- Needed: 200 a year. It closes the front of a drone's pod and covers the end of its battery.
- Datum: x from the middle, y aft, z up; mm.
- It meets the pod at y −190. The section there is 144 wide at z 7 and reaches from z −68 to 90.
- Two pegs on the pod, 2.6 in diameter and 2 long, point forward at x 0, z −64.3 and 86.3.
- The battery and its tray reach forward to y −244. They are 54 wide, from z −12 to 20, and slide in through the joint.
- The aircraft may be 800 long at most, and its tail ends at y 438.
- In cruise at 73 km/h the air presses with about 250 Pa, or 4.5 N on the whole front.
- Rain, and 60 °C in a parked car. Mass is critical.

The air load is only 4.5 N, so stiffness in handling and low mass decide the wall. A 0.75 mm shell of powder-printed PA12 does both, and needs no tool for its double curve.

The nose is a blunt, closed dome from y −280 to −190. That leaves 36 mm ahead of the tray and keeps the aircraft near 720 mm. It is open only at the rear, where loose powder runs out.

At the joint a flange reaches 6.2 mm inward from the skin. It gives the glue a flat face and still lets the battery through. The lower peg enters a round 2.9 mm hole, which locates the nose. The upper one enters a slot that is open inward, so a small error in the pegs' distance can't hold the joint apart.

A low bead runs along each side from y −225 to the joint.

CAD program (CadQuery, mm):

```python
"""Nose."""

import math
import cadquery as cq

FLANGE = 0.75  # the skin and the joint flanges
PLAY = 0.3  # a printed bore is so much wider than its rod
FAR = 1000  # beyond every piece
ROOT = 135
RIDGE_H, RIDGE_SLOPE = 0.5, 0.23  # the low bead along each side
NOSE, TAIL = -280, 437
POD_ROWS = [
    (NOSE, 0, 8, 8, 8, 2), (-260, 42, 52, -32, 8, 2), (-190, 72, 90, -68, 7, 2), (-80, 88, 105, -96, 0, 2), (60, 89, 105, -108, 0, 2),
    (200, 79, 87, -94, 0, 2.1), (290, 67, 63, -54, 0, 2.6), (350, 64, 48, -30, 0, 3), (400, 65, 38, -16, 0, 3), (421, 63, 31, -12, 0, 2.9), (TAIL, 54, 22, -9, 0, 2.8),
]
POD_SEAMS = (-190, -80)
WAIST_END = -225
WEB = 1.2  # the peg holes reach so far to each side of the joint
PEG_D = 2.6
LAP = 6
FRAME_DEPTH = 5.6
RING_FLANGE, PEG_IN = 6.2, 3.7


def smooth(knots, rows, at):
    """The sizes at that place, on cubic curves through the rows."""
    k = min(max(sum(knot <= at for knot in knots), 1), len(knots) - 1) - 1
    t, h = (at - knots[k]) / (knots[k + 1] - knots[k]), knots[k + 1] - knots[k]

    def slope(column, i):
        spans = [(knots[j + 1] - knots[j], column[j + 1] - column[j]) for j in (i - 1, i) if 0 <= j < len(knots) - 1]
        return sum(rise / run**2 for run, rise in spans) / sum(1 / run for run, _ in spans)

    return [(c[k] * (1 + 2 * t) + slope(c, k) * t * h) * (1 - t) ** 2 + (c[k + 1] * (3 - 2 * t) + slope(c, k + 1) * (t - 1) * h) * t * t for c in zip(*rows)]


def pod_row(y):
    """The pod's sizes at y, which close round at the nose."""
    along = lambda v: math.sqrt(max(v - NOSE, 0))
    return smooth([along(r[0]) for r in POD_ROWS], [r[1:] for r in POD_ROWS], along(y))


def pod_point(y, angle, inset=0):
    """On the section at y, at that angle from the belly, and inset under the skin."""

    def on_skin(y, angle):
        half, back, belly, mid, full = pod_row(y)
        across, up = math.sin(math.radians(angle)), -math.cos(math.radians(angle))
        high, power = (back - mid, full) if up > 0 else (mid - belly, 2)
        size = (abs(across) ** power + abs(up) ** power) ** (-1 / power)
        return cq.Vector(half * across * size, y, mid + high * up * size)

    point = on_skin(y, angle)
    around, along = on_skin(y, angle + 0.1) - on_skin(y, angle - 0.1), (on_skin(y + 1e-3, angle) - point) * 1e3
    return point - along.cross(around).normalized() * inset


def pod_ring(y, inset):
    """The flat section at y of what lies inset under the skin."""
    points = []
    for angle in range(0, 360, 20):
        station = y
        for _ in range(6):
            point = pod_point(station, angle, inset)
            station = max(station + y - point.y, NOSE + 0.02)
        points.append(cq.Vector(point.x, y, point.z))
    return cq.Wire.assembleEdges([cq.Edge.makeSpline(points, periodic=True, parameters=list(range(19)))])


def forebody(inset=0):
    first, last = NOSE + inset, POD_SEAMS[1]
    return cq.Solid.makeLoft([pod_ring(first + (last - first) * (0.015 + 0.985 * k / 12) ** 2, inset) for k in range(14)])


def ridge(body, start, end, height=RIDGE_H):
    """A roof-shaped bead, half sunk in the skin, that runs straight from start to end as seen from the side."""
    skin = max(body.Faces(), key=lambda f: f.Area())
    sections = []
    for k in range(11):
        y = start + (end - start) * math.sin(math.radians(9 * k)) ** 2
        inside = cq.Edge.makeLine(cq.Vector(ROOT, y, 0), cq.Vector(0, y, 0)).intersect(body)
        at = cq.Vector(max(v.X for v in inside.Vertices()), y, 0)
        out = skin.normalAt(at)
        foot = out.cross(out.cross(cq.Vector(0, 0, 1))).normalized() * (1.5 * height / RIDGE_SLOPE)
        sections.append(cq.Wire.makePolygon([at + out * height, at + foot - out * height * 0.5, at - foot - out * height * 0.5], close=True))
    return cq.Solid.makeLoft(sections)


def joint(y):
    """The plane of a seam, with x across and y up."""
    return cq.Workplane("XZ", origin=(0, y, 0))


def ring_holes(y):
    """The lower peg locates; the upper one lies in a slot that is open inward."""
    _, back, belly, _, _ = pod_row(y)
    low, high = belly + PEG_IN, back - PEG_IN
    r = (PEG_D + PLAY) / 2
    bottom, top = high - FRAME_DEPTH, high + r + 2 * PLAY
    hole = joint(y).center(0, low).circle(r).extrude(WEB, both=True)
    slot = joint(y).center(0, (bottom + top) / 2).rect(2 * r, top - bottom).extrude(WEB, both=True)
    return hole, slot


def ring_opening(y, depth=FRAME_DEPTH):
    ring = pod_ring(y, depth).translate(cq.Vector(0, -LAP, 0))
    return cq.Solid.extrudeLinear(ring, [], cq.Vector(0, 2 * LAP, 0))


def make_nose():
    seam = POD_SEAMS[0]
    body = forebody()
    flange = joint(seam).rect(2 * FAR, 2 * FAR).extrude(FLANGE, both=True).cut(cq.Workplane(obj=ring_opening(seam, RING_FLANGE)))
    room = cq.Workplane(obj=forebody(FLANGE)).cut(flange)
    bead = ridge(body, WAIST_END, seam - 1)
    hole, slot = ring_holes(seam)
    return (
        cq.Workplane(obj=body)
        .union(cq.Workplane(obj=bead))
        .union(cq.Workplane(obj=bead.mirror("YZ")))
        .cut(room)
        .cut(joint(seam).rect(2 * FAR, 2 * FAR).extrude(-FAR))
        .cut(hole)
        .cut(slot)
    )


result = make_nose()
```
